- Carries one end of a chain pulley's pin under the top bar of a lifting mast.
- Datum: the pulley's axis. The bar's flat underside, 45 mm wide, lies 66 mm above it.
- Pulley: 104 mm across and 38 mm wide, on a fixed 25 mm pin. The inner faces of its two supports are 42 mm apart.
- The pin's head is 33 mm across and bears on one support's outer face; a 32 mm washer bears on the other's.
- Both chain runs pull straight down. At the lift's pressure limit the pulley takes 7.7 kN, half of it on each support.
- The pin must slide in by hand through both supports.
- 90 a year, for outdoor and site use.

This is a hanging tension link with 3.9 kN on it. I make it from 10 mm S355 plate, laser-cut and welded to the bar by its straight edge.

It is as wide as the bar, 45 mm, so the edges line up for welding, and its lower end is a half circle about the pin. Beside the 25 mm eye, 20 x 10 mm of steel remains: 3.9 kN over 200 mm² is about 19 MPa. Strength doesn't set the size, then. The width gives the pin's head and washer a full seat, and the thickness keeps the plate straight when it is welded.

Welding would still spoil the alignment of two finished holes. The eyes are therefore reamed in line afterwards, through both supports at once. A 0.5 mm chamfer at each mouth leads the pin in.

The model, in build123d:

```python
"""Pulley lug."""

from build123d import *

BEARING_ID = 25
LEAD_IN = 0.5
TOP_BAR_Z = 1884
TOP_BAR_W = 45
PULLEY_Z = 1818
LUG_T = 10
CUT = Mode.SUBTRACT
ORIGIN = ((0, 0),)


def rect(x0, x1, y0, y1, r=0, mode=Mode.ADD):
    with Locations(((x0 + x1) / 2, (y0 + y1) / 2)):
        if r:
            RectangleRounded(abs(x1 - x0), abs(y1 - y0), r, mode=mode)
        else:
            Rectangle(abs(x1 - x0), abs(y1 - y0), mode=mode)


def discs(d, spots=ORIGIN, mode=Mode.ADD):
    with Locations(*spots):
        Circle(d / 2, mode=mode)


def holes(d, spots=ORIGIN):
    discs(d, spots, CUT)


def lead_in(piece, d, *heights):
    """Chamfers the mouths of the bores of that diameter: all of them, or those at the heights given."""
    rims = [edge for edge in piece.edges().filter_by(GeomType.CIRCLE) if edge.is_closed and abs(2 * edge.radius - d) < 0.01]
    chamfer([edge for edge in rims if not heights or round(edge.arc_center.Z, 2) in heights], LEAD_IN)


reach = TOP_BAR_Z - PULLEY_Z
r = TOP_BAR_W / 2
d = BEARING_ID

with BuildPart() as piece:
    with BuildSketch():
        rect(-r, r, 0, reach)
        Circle(r)
        holes(d)
    extrude(amount=LUG_T)
    lead_in(piece, d)

result = piece.part
```
